Design a leg bar for a 410 g walking robot. Two are used per robot, so 10,000 a year.

Datum: the hip axis where it leaves the head's flat side wall; x outward, z up.

At the hip, a 5 mm steel shaft stands out 9.75 mm from the wall. A collar 9 mm across and 5 mm long locks at its end and keeps the leg on. The wall is flat to 9.5 mm ahead of the axis, where the head's corner begins, rounded to 5 mm. The leg swings ±10.5° and must not wobble on the shaft.

At the ankle, 185 mm lower, a steel beam 2 mm thick and 7.2 mm high lies along y with its middle at x 9. A 3 mm pin passes through it along x, and has 7.6 mm between its head and its collar. The beam rocks ±10.5° on the pin.

A second bar swings in parallel 41 mm behind, on the same beam.

Loads: 4.5 N down and about 1 N sideways at the ankle. Sideways give is wanted, 10 to 30 mm per newton, because it helps the robot shift its weight.

ABS suits a leg that must bend sideways and still run on steel without oil, and moulding makes bearing, blade and fork in one piece.

The upper leg is a blade, 10.6 x 3.2 mm. It's the spring: with the round 5.8 mm shank below, 1 N at the ankle moves it about 20 mm. The weight bends it further: a bar alone would buckle at about 7 N. Both bars hold the same beam, give alike and share the 4.5 N, so 1 N on each moves the ankle 20 / (1 - 2.25 / 7) = 29 mm, just inside the wanted 30. That holds for ABS of 2.3 GPa; a soft grade of 2 GPa gives 36 mm and misses. So the leg must be moulded in a grade of at least 2.5 GPa, which gives 26 mm. At the end of a stride one bar can carry all the weight. Stress at its blade's top is then (170 N·mm + 4.5 N x 29 mm) / 18 mm³ = 17 MPa, under half of ABS's yield of about 40 MPa.

The hip bore is 5.2 mm and only 4.4 mm long, which alone would allow 2.6° of wobble. So a thrust ring of 25 mm stands on the 30.5 mm disc and bears on the wall with 0.03 mm of play. About a fifth of the ring, at the front, hangs over the head's rounded corner; the rest holds the leg square.

The leg splays about 2° to reach from hip to ankle; hub, ring and fork stay square to their axes.

The fork is 7.4 mm thick with a 2.4 mm slot. Its mouth flares to 3.6 mm to find the beam. The slot's floor is 3.8 mm above the pin, so the beam stops with its hole nearly in line. The floor slopes away on both sides and lets the beam rock.

CAD program (CadQuery, mm):

```python
"""Front leg. Hip axis on x through the origin, which lies 2.9 outside the head's wall; +x is outward."""

import math
import cadquery as cq

ANKLE_X = 39  # from the robot's middle
LEG = 185  # hip to ankle
LEAD_IN = 0.3  # chamfer at the mouth of a bore
DRAFT = 0.5
HEAD_W = 60
HIP_BORE = 5.2
HIP_PLAY = 0.03  # at each face of a leg: the collar is pushed home before it is locked
DISC_D, BLADE_T, BLADE_W, BLADE_L, NECK_R, LEG_EDGE = 30.5, 3.2, 10.6, 74, 4, 0.6
HUB_OUT, HUB_IN, HUB_D = 1.8, 2.6, 9  # the hub's faces from the leg's middle
RING_D, RING_W, RING_DRAFT = 25, 1.4, 3  # thrust ring that bears on the head's wall, and keeps the leg from rocking sideways
SHANK_D, SHANK_FROM = 5.8, 63.5
FORK_W, FORK_T, FORK_UP, FORK_DOWN, FORK_EDGE = 10.6, 7.4, 22, 4.6, 0.8  # up and down from the pin
FORK_SLOT, FORK_SLOT_UP = 2.4, 5.2
FORK_SEAT, FORK_FLARE = 3.8, 0.6  # in its middle the slot's floor comes down to stop the beam at its hole; the mouth is flared
FORK_MARK_D, FORK_MARK_DEPTH = 6, 0.2  # round recess on the inner cheek
FORK_CORE_W, FORK_CORE_Y, FORK_CORE_UP = 2.8, 1.9, 18  # the slot runs on as two pockets
LEG_X = HEAD_W / 2 + HUB_IN + 0.3  # the hub stays clear of the wall
SPLAY_X = ANKLE_X - LEG_X
SPLAY = math.atan2(SPLAY_X, LEG - FORK_UP)
PIN_BORE = 3.2
SIDES = (-1, 1)
SIDE_VIEW = "YZ"  # sketch x is y, sketch y is z
LEG_PLANE = cq.Plane(origin=(0, 0, 0), xDir=(0, 1, 0), normal=(math.cos(SPLAY), 0, math.sin(SPLAY)))


def side_face(side, x):
    """A plane on that side of a piece, whose sketch reads y (-y for side -1) and z, and which looks outward."""
    return cq.Plane(origin=(side * x, 0, 0), xDir=(0, side, 0), normal=(side, 0, 0))


def lead_in_hole(points, diameter, depth):
    """A hole with a chamfered mouth, at the points on the stack."""
    return points.cskHole(diameter, diameter + 2 * LEAD_IN, 90, depth)


def fork_slot():
    """The room in the fork: the slot that straddles the beam, and the pockets over it."""
    mouth, top = -LEG - FORK_DOWN, FORK_SLOT_UP - LEG
    half = [(FORK_SLOT / 2 + FORK_FLARE, mouth), (FORK_SLOT / 2 + 0.1, mouth + 2 * FORK_FLARE), (FORK_SLOT / 2, top)]
    seat = (
        cq.Workplane(SIDE_VIEW)
        .polyline([(-FORK_W / 2, top), (0, FORK_SEAT - LEG), (FORK_W / 2, top)])
        .close()
        .extrude(SPLAY_X + FORK_T)
    )
    pockets = (
        cq.Workplane("XY", origin=(0, 0, FORK_SEAT - LEG))
        .pushPoints([(SPLAY_X, k * FORK_CORE_Y) for k in SIDES])
        .slot2D(FORK_CORE_W, FORK_SLOT, 90)
        .extrude(FORK_CORE_UP - FORK_SEAT, taper=DRAFT)
    )
    return (
        cq.Workplane("XZ")
        .polyline([(SPLAY_X + x, z) for x, z in half] + [(SPLAY_X - x, z) for x, z in half[::-1]])
        .close()
        .extrude(FORK_W, both=True)
        .cut(seat)
        .union(pockets)
    )


blade = (
    cq.Workplane(LEG_PLANE)
    .circle(DISC_D / 2)
    .extrude(BLADE_T / 2, both=True)
    .union(
        cq.Workplane(LEG_PLANE)
        .center(0, -BLADE_L / 2)
        .slot2D(BLADE_L, BLADE_W, 90)
        .extrude(BLADE_T / 2, both=True)
    )
    .edges()
    .filter(lambda e: e.geomType() == "LINE" and -DISC_D / 2 < e.Center().z < -DISC_D / 4)
    .fillet(NECK_R)
    .faces(cq.selectors.ParallelDirSelector(LEG_PLANE.zDir))
    .edges()
    .fillet(LEG_EDGE)
)

# hub and thrust ring, square to the shaft
hub = cq.Workplane(SIDE_VIEW, origin=(HUB_OUT, 0, 0)).circle(HUB_D / 2).extrude(-HUB_OUT - HUB_IN)
ring_h = LEG_X - HEAD_W / 2 - HIP_PLAY
ring_in = ring_h * math.tan(math.radians(RING_DRAFT))
ring = (
    cq.Workplane("XY")
    .polyline([
        (0, RING_D / 2 - RING_W),
        (0, RING_D / 2),
        (-ring_h, RING_D / 2 - ring_in),
        (-ring_h, RING_D / 2 - RING_W + ring_in),
    ])
    .close()
    .revolve(360, (0, 0), (1, 0))
)

# round shank
top, low = -SHANK_FROM, -(LEG - FORK_UP + FORK_W / 2)
shank = (
    cq.Workplane(LEG_PLANE)
    .moveTo(0, low)
    .lineTo(SHANK_D / 2, low)
    .lineTo(SHANK_D / 2, top - SHANK_D / 2)
    .tangentArcPoint((0, top), relative=False)
    .close()
    .revolve(360, (0, 0), (0, 1))
)

fork = (
    cq.Workplane(SIDE_VIEW, origin=(SPLAY_X, 0, 0))
    .center(0, -LEG + (FORK_UP - FORK_DOWN) / 2)
    .slot2D(FORK_UP + FORK_DOWN, FORK_W, 90)
    .extrude(FORK_T / 2, both=True, taper=1)
    .faces("|X")
    .edges()
    .fillet(FORK_EDGE)
)
mark = (
    cq.Workplane(SIDE_VIEW, origin=(SPLAY_X - FORK_T / 2, 0, 0))
    .center(0, -LEG + FORK_UP - FORK_W / 2)
    .circle(FORK_MARK_D / 2)
    .extrude(FORK_MARK_DEPTH)
)

leg = blade.union(hub).union(ring).union(shank).union(fork).cut(fork_slot()).cut(mark)
leg = lead_in_hole(
    leg.copyWorkplane(cq.Workplane(side_face(-1, HUB_IN))).pushPoints([(0, 0)]),
    HIP_BORE,
    HUB_IN + HUB_OUT,
)
leg = lead_in_hole(
    leg.copyWorkplane(cq.Workplane(side_face(-1, FORK_T / 2 - SPLAY_X))).pushPoints([(0, -LEG)]),
    PIN_BORE,
    FORK_T,
)

result = leg
```
